- Takes the torque from a gear motor's shaft to the large gear of a robot joint. Datum: the motor's face at z = 0, Z along the shaft.
- Shaft: Ø6, ends at z = 18, with a flat 0.5 mm deep from z = 2.5 upward. The motor's pilot boss is 2 mm high.
- Large gear: 70 teeth, module 0.8, 20°, at 34.8 mm, teeth from z = 7.5 to 15, with a little end play.
- The motor is mounted with the pinion already on it, through a Ø16.05 hole in a plate from z = 0 to 7.
- A bearing 10 x 15 x 4, from z = 15.9 to 19.9, supports the far end; its inner ring slides on.
- Ratio about 4.1. Motor torque 1.8 N m rated, 2.6 N m peak, both ways, 30 rpm, greased.
- Yearly need: 300.

Three things share 17.4 mm of length: a 5 mm hub with an M3 set screw, 8 mm of teeth, and a journal for the outer bearing.

Seventeen teeth give 70 / 17 = 4.12. Their tips measure 15.2 mm, so the pinion follows the motor through the Ø16.05 hole. The teeth run from z = 7.5 to 15.5 and cover the large gear's through its end play.

At 2.6 N m the tooth force, with losses left out, is 2.6 / 0.0068 = 382 N, and the bending stress 382 / (7.5 x 0.8 x 0.30) = 212 MPa. That asks for steel: C45, turned and hobbed, with induction-hardened teeth.

The bore is broached with a flat, so the shaft's flat drives it and the set screw only holds it in place. Bore and shaft have 0.04 mm of play. The journal is Ø9.99, so the bearing slides on. It leaves about 2 mm of wall round the shaft, and 2.8 mm remain under the tooth roots.

The model, in build123d:

```python
"""Pinion. Its z = 0 is the hub's end, 2.5 mm above the motor's face; Z points away from the motor."""

import math
from functools import cache
from build123d import *

FRAME_T = 8
DRIVE_Z = 101
FRAME_STEP = 1
MOTOR_Z = DRIVE_Z + FRAME_STEP
LEAD_IN = 0.4
PINION_PLAY = 0.04
MODULE = 0.8
PINION_TEETH = 17
BACKLASH = 0.02
GEAR_W, GEAR_GAP = 8, 0.5  # width of the pinions' teeth, and their gap to the plate
WHEEL_Z = DRIVE_Z + FRAME_T + GEAR_GAP
PINION_HUB_D, PINION_Z, SHAFT_FLAT = 11.5, 2.5, 0.5
PINION_HUB_L = WHEEL_Z - MOTOR_Z - PINION_Z
OUTBOARD_BORE = 10
OUTBOARD_W = 4
OUTBOARD_GAP = 0.4
OUTBOARD_JOURNAL_D = OUTBOARD_BORE - 0.01
JOINT_MOTOR = dict(d=32, gear=40, can_d=27.7, can=36, encoder=10, boss=16, pcd=26, thread=3, shaft=6, out=18, screws=(90, 270))  # sizes of the gear motor
DOWN = (Align.CENTER, Align.CENTER, Align.MAX)
CUT = Mode.SUBTRACT


def span(x0, x1, y0, y1, mode=Mode.ADD, r=0):
    """A rectangle between limits, in the open sketch."""
    with Locations(((x0 + x1) / 2, (y0 + y1) / 2)):
        if r:
            RectangleRounded(abs(x1 - x0), abs(y1 - y0), r, mode=mode)
        else:
            Rectangle(abs(x1 - x0), abs(y1 - y0), mode=mode)


def polar(r, angle):
    return r * math.cos(math.radians(angle)), r * math.sin(math.radians(angle))


def facing(point, normal):
    """A place on a face, with Z out of it."""
    return Plane(point, z_dir=normal).location


def bore(d, depth):
    """A flat-bottomed hole under each open location."""
    Cylinder(d / 2, depth, align=DOWN, mode=CUT)


def turned(outline):
    """A solid of revolution about Z from (radius, z) corners."""
    with BuildPart() as piece:
        with BuildSketch(Plane.XZ):
            with BuildLine():
                Polyline(*outline, close=True)
            make_face()
        revolve(axis=Axis.Z)
    return piece.part


@cache
def toothed(module, teeth, backlash):
    """Involute spur teeth, 20 degrees, with a tooth on +X."""
    pitch = module * teeth / 2
    base, tip, root = pitch * math.cos(math.radians(20)), pitch + module, pitch - 1.25 * module
    involute = lambda r: math.degrees(math.tan(a := math.acos(min(base / r, 1))) - a)
    half = lambda r: 90 / teeth - math.degrees(backlash / 2 / pitch) + involute(pitch) - involute(r)
    low = max(base, root)
    radii = [low + (tip - low) * k for k in (0, 0.12, 0.35, 0.65, 1)]
    edges = []
    for k in range(teeth):
        at, step = 360 * k / teeth, 360 / teeth
        for side in (-1, 1):
            edges.append(Edge.make_spline([Vector(*polar(r, at + side * half(r))) for r in radii]))
            if low > root:
                edges.append(Edge.make_line(polar(root, at + side * half(low)), polar(low, at + side * half(low))))
        edges.append(Edge.make_three_point_arc(polar(tip, at - half(tip)), polar(tip, at), polar(tip, at + half(tip))))
        edges.append(Edge.make_three_point_arc(polar(root, at + half(low)), polar(root, at + step / 2), polar(root, at + step - half(low))))
    face = Face(Wire(edges))
    return face if face.normal_at().Z > 0 else -face


def gear_bore(hole, flat=0):
    """Round, or with a flat on +X that drives."""
    with BuildSketch() as section:
        Circle(hole / 2)
        if flat:
            span(hole / 2 - flat, hole, -hole, hole, CUT)
    return section.sketch


def mouth(hole):
    """Lead-in of a bore under the open location."""
    r = hole / 2 + LEAD_IN
    add(turned([(0, 0), (r, 0), (r - 1.5, -1.5), (0, -1.5)]), mode=CUT)


motor = JOINT_MOTOR
teeth = PINION_TEETH
backlash = BACKLASH
hub_l = PINION_HUB_L

hole, r, length = motor["shaft"] + PINION_PLAY, OUTBOARD_JOURNAL_D / 2, hub_l + GEAR_W + OUTBOARD_GAP + OUTBOARD_W
with BuildPart() as pinion:
    add(turned([(0, 0), (PINION_HUB_D / 2 - 0.3, 0), (PINION_HUB_D / 2, 0.3), (PINION_HUB_D / 2, hub_l), (r, hub_l), (r, length - LEAD_IN), (r - LEAD_IN, length), (0, length)]))
    with BuildSketch(Plane.XY.offset(hub_l)):
        add(toothed(MODULE, teeth, backlash))
    extrude(amount=GEAR_W)
    extrude(gear_bore(hole, SHAFT_FLAT), length, mode=CUT)
    with Locations((0, 0, length), facing((0, 0, 0), (0, 0, -1))):
        mouth(hole)
    with Locations(facing((PINION_HUB_D / 2, 0, hub_l / 2), (1, 0, 0))):
        bore(3, PINION_HUB_D / 2)

result = pinion.part
```
